The fixed barrier in a vane actuator's ring-shaped chamber: it separates the two air sides and stops the vane. Datum: shaft axis, chamber middle, and the stopper's centre plane x = 0, with the stopper toward −y.

- Chamber: hub 20, bore 53, end walls z ±20.25, bore corners R1.2.
- Vane, 9 thick over its rubber, lands flat at 44.5° either side of the centre plane, with up to 1.8 kN.
- Air enters through the bore at x ±7, z ±9 and must reach the vane.
- Wall z +20.25: two seats 7 across, 3.45 deep, at (±6, −18). An M4 bolt through each reaches z 11.8; an O-ring needs the last 0.95 of depth.
- Wall z −20.25: slot at (6, −19), 6 wide in x, 9.8 long, 3.7 deep.
- It carries a rubber frame, 2 wide and 2.9 thick, squeezed 0.3 on hub, bore and walls, and a rubber plug 3.6 × 6, with a bead 4.8 across, against wall z −20.25.
- 20,000 a year.

A web seals and two wings stop the vane. The shape is awkward to mill whole but simple to cast, so it is die cast in A380. It lies on its back in the die, which brings the landing faces out flat.

The wings end at radius 25.2, so air from the ports passes through a 1.3 mm gap behind them. They are hollowed from behind between z −14 and 8. The end beyond stays solid for the M4 threads, which engage about 8 mm.

Foot, pegs, tenon and seal groove are milled. Pegs of 6.96 mm surround the bolts and take the blow at that end in shear: even one alone gives 1,800 N / 24 mm² = 75 MPa. The 5.97 mm tenon takes the other end's sideways share, and a 0.1 mm gap to the wall there prevents jamming.

The web's corners are chamfered 1.3 mm, so that the foot seats flat: chamfers of 0.8 mm would run 0.06 mm into the chamber's R1.2 corner at wall z +20.25. At 1.3 mm the foot ends inside radius 25.3, where that corner begins.

The groove runs all round the web, 2.3 mm wide, with its floor 2.6 mm from every sealed face. That gives the frame its 0.3 mm squeeze.

The part in FreeCAD (millimetres):

```python
"""Stopper."""

import FreeCAD as App
import Part
from FreeCAD import Vector
from math import radians, sqrt, tan

CORNER_R = 1.2
FILLET_R = 0.8
EDGE_BREAK = 0.3
POCKET_DRAFT = 3
M4 = 4
M4_CORE = 3.3
DRILL_POINT = 140
BORE_D, HUB_D, CHAMBER_LENGTH = 53, 20, 40.5  # each half's depth holds +-0.02
SWING = 271  # from touch to touch, inside the rated 270 +4/0
JACKET_T = 9
STOPPER_END_GAP, STOPPER_HUB_GAP, STOPPER_BORE_GAP = 0.1, 0.25, 0.15
STOPPER_WEB, STOPPER_NOSE, STOPPER_W, STOPPER_CORNER = 5.2, 4.6, 27.2, 1.3  # the corner chamfers end the foot short of the chamber's R1.2
WING_R, WING_T, HOLLOW_FROM, HOLLOW_TO = 25.2, 2.8, -14, 8  # air passes behind the wings, which are cored out between their ends
ANVIL_FROM, ANVIL_HEEL_R = 14, 5  # where the flat face that the vane lands on begins, measured along the vane
EYE_X, EYE_Y = 6, 18
PEG_D, PEG_H, PEG_LEAD, PEG_BORE = 6.96, 2.5, 0.4, 4.2  # a peg round each bolt takes the vane's blow into the wall at +Z
TENON_Y, TENON_W, TENON_LENGTH, TENON_H, TENON_LEAD = 19, 5.97, 9.2, 3.5, 0.8  # takes the other end's share into the wall at -Z
STOPPER_GROOVE_W, STOPPER_GROOVE_R, STOPPER_GLAND = 2.3, 1, 2.6  # milled all round in one pass; the gland is floor to sealed face
STOPPER_THREAD_DEPTH, STOPPER_DRILL_DEPTH = 12.2, 13.5
HOLDING_POCKET_D = 4.5
HOLDING_POCKET_DEPTH = 5
VANE_ANGLE = (360 - SWING) / 2
WALL_Z = CHAMBER_LENGTH / 2
EYES = [(-EYE_X, -EYE_Y), (EYE_X, -EYE_Y)]
TENON = (EYE_X, -TENON_Y)
STOPPER_FREE_END = STOPPER_END_GAP - WALL_Z
SEAL_MIDDLE, SEAL_SPAN = -(BORE_D + HUB_D) / 4, (BORE_D - HUB_D) / 2


def slope(angle):
    return tan(radians(angle))


def face(points):
    return Part.Face(Part.makePolygon([*points, points[0]]))


def turned(points):
    """A solid of revolution about Z from its (radius, z) outline."""
    return face([Vector(r, 0, z) for r, z in points]).revolve(Vector(0, 0, 0), Vector(0, 0, 1), 360)


def drilled(steps, mouth, point=DRILL_POINT, sink=90):
    """A hole along +Z from z = 0: (diameter, depth) steps, a countersink of diameter mouth, and the drill's point."""
    outline, z = [(0, 0), (mouth / 2, 0)], (mouth - steps[0][0]) / 2 / slope(sink / 2)
    for d, depth in steps:
        outline += [(d / 2, z), (d / 2, depth)]
        z = depth
    return turned([*outline, (0, z + steps[-1][0] / 2 / slope(point / 2))])


def near(edges, places, reach=0.1):
    """The upright edges at the given places, in all four quadrants."""
    return [
        e for e in edges
        if e.BoundBox.ZLength > 1
        and any(abs(abs(e.CenterOfMass.x) - x) < reach and abs(abs(e.CenterOfMass.y) - y) < reach for x, y in places)
    ]


def on_circle(r, x):
    return sqrt(r * r - x * x)


def on_anvil(along, behind=0):
    """A point on or behind the face that the vane lands on."""
    return App.Rotation(Vector(0, 0, 1), VANE_ANGLE - 90).multVec(Vector(along, -JACKET_T / 2 - behind, 0))


def stopper_body():
    """A web from hub to bore, and two wings whose flat faces the vane lands on."""
    inner, outer = HUB_D / 2 + STOPPER_HUB_GAP, BORE_D / 2 - STOPPER_BORE_GAP
    heel = on_anvil(ANVIL_FROM)
    toe = (STOPPER_W / 2, (STOPPER_W / 2 - heel.x) / slope(VANE_ANGLE) - heel.y)
    root = (STOPPER_WEB / 2, on_circle(WING_R, STOPPER_WEB / 2))
    edges, noses, feet = [], [], []
    for side in (1, -1):
        nose = Vector(side * STOPPER_NOSE / 2, -on_circle(inner, STOPPER_NOSE / 2), 0)
        tip = Vector(side * STOPPER_W / 2, -on_circle(WING_R, STOPPER_W / 2), 0)
        wing_middle = Vector(side * STOPPER_W / 4, -on_circle(WING_R, STOPPER_W / 4), 0)
        wing_root = Vector(side * root[0], -root[1], 0)
        foot = Vector(side * STOPPER_WEB / 2, -on_circle(outer, STOPPER_WEB / 2), 0)
        flank = [nose, Vector(side * heel.x, heel.y, 0), Vector(side * toe[0], -toe[1], 0), tip]
        edges += [Part.LineSegment(a, b).toShape() for a, b in zip(flank, flank[1:])]
        edges.append(Part.Arc(tip, wing_middle, wing_root).toShape())
        edges.append(Part.LineSegment(wing_root, foot).toShape())
        noses.append(nose)
        feet.append(foot)
    edges.append(Part.Arc(noses[0], Vector(0, -inner, 0), noses[1]).toShape())
    edges.append(Part.Arc(feet[0], Vector(0, -outer, 0), feet[1]).toShape())
    outline = Part.Face(Part.Wire(Part.sortEdges(edges)[0]))
    outline.translate(Vector(0, 0, STOPPER_FREE_END))
    body = outline.extrude(Vector(0, 0, WALL_Z - STOPPER_FREE_END))
    body = body.makeFillet(ANVIL_HEEL_R, near(body.Edges, [(heel.x, -heel.y)]))
    return body.makeFillet(FILLET_R, near(body.Edges, [toe, root]))


def stopper_hollow():
    """The core that hollows one wing from behind."""
    x, back, inset = STOPPER_WEB / 2 + EDGE_BREAK, -BORE_D / 2, SEAL_SPAN * slope(POCKET_DRAFT)
    hollow = Part.makeWedge(
        x, back, HOLLOW_FROM, HOLLOW_FROM + inset, x + inset,
        x + STOPPER_W, back + SEAL_SPAN, HOLLOW_TO, HOLLOW_TO - inset, x + STOPPER_W - inset,
    )
    wing = face([
        on_anvil(-BORE_D, WING_T), on_anvil(BORE_D, WING_T), on_anvil(BORE_D, -BORE_D), on_anvil(-BORE_D, -BORE_D),
    ])
    wing.translate(Vector(0, 0, -WALL_Z))
    hollow = hollow.cut(wing.extrude(Vector(0, 0, CHAMBER_LENGTH)))
    return hollow.makeFillet(CORNER_R, [e for e in hollow.Edges if e.CenterOfMass.y > 0.1 - BORE_D / 2])


def stopper_casting():
    """The web's corners are chamfered to clear those of the chamber."""
    hollow, back = stopper_hollow(), STOPPER_BORE_GAP - BORE_D / 2
    tools = [hollow, hollow.mirror(Vector(0, 0, 0), Vector(1, 0, 0))]
    r = STOPPER_CORNER + 1
    for z in (WALL_Z + 1, STOPPER_FREE_END - 1):
        corner = face([
            Vector(-STOPPER_WEB, back + r, z),
            Vector(-STOPPER_WEB, back, z + r),
            Vector(-STOPPER_WEB, back - r, z),
            Vector(-STOPPER_WEB, back, z - r),
        ])
        tools.append(corner.extrude(Vector(2 * STOPPER_WEB, 0, 0)))
    casting = stopper_body()
    for tool in tools:
        casting = casting.cut(tool)
    return casting


def stopper_tenon():
    x, y = TENON
    r, reach, z = TENON_W / 2, (TENON_LENGTH - TENON_W) / 2, STOPPER_FREE_END
    a, b = Vector(x + r, y - reach, z), Vector(x + r, y + reach, z)
    c, d = Vector(x - r, y + reach, z), Vector(x - r, y - reach, z)
    slot = Part.Wire([
        Part.LineSegment(a, b).toShape(),
        Part.Arc(b, Vector(x, y + reach + r, z), c).toShape(),
        Part.LineSegment(c, d).toShape(),
        Part.Arc(d, Vector(x, y - reach - r, z), a).toShape(),
    ])
    tenon = Part.Face(slot).extrude(Vector(0, 0, -TENON_H))
    return tenon.makeChamfer(TENON_LEAD, [e for e in tenon.Edges if e.BoundBox.ZMax < z - TENON_H + 0.1])


def groove_floor():
    """Width and length of the core that the stopper's seal is stretched round."""
    return SEAL_SPAN - 2 * STOPPER_GLAND, CHAMBER_LENGTH - 2 * STOPPER_GLAND


def seal_groove():
    width, length = groove_floor()
    x = -STOPPER_GROOVE_W / 2
    core = Part.makeBox(STOPPER_GROOVE_W, width, length, Vector(x, SEAL_MIDDLE - width / 2, -length / 2))
    core = core.makeFillet(STOPPER_GROOVE_R, [e for e in core.Edges if abs(e.CenterOfMass.x) < 0.1])
    groove = Part.makeBox(STOPPER_GROOVE_W, BORE_D, BORE_D, Vector(x, SEAL_MIDDLE - BORE_D / 2, -BORE_D / 2))
    return groove.cut(core)


def make_stopper():
    r = PEG_D / 2
    peg = turned([(0, 0), (r, 0), (r, PEG_H - PEG_LEAD), (r - PEG_LEAD, PEG_H), (0, PEG_H)])
    thread = drilled([(PEG_BORE, PEG_H), (M4, STOPPER_THREAD_DEPTH), (M4_CORE, STOPPER_DRILL_DEPTH)], PEG_BORE + 0.2)
    thread = thread.rotated(Vector(0, 0, 0), Vector(1, 0, 0), 180)
    stopper = stopper_casting().fuse(stopper_tenon())
    for x, y in EYES:
        stopper = stopper.fuse(peg.translated(Vector(x, y, WALL_Z)))
    stopper = stopper.removeSplitter()
    for x, y in EYES:
        stopper = stopper.cut(thread.translated(Vector(x, y, WALL_Z + PEG_H)))
    stopper = stopper.cut(Part.makeCylinder(HOLDING_POCKET_D / 2, HOLDING_POCKET_DEPTH, Vector(*EYES[0], STOPPER_FREE_END)))
    return stopper.cut(seal_groove())


result = make_stopper()
Part.show(result)
```
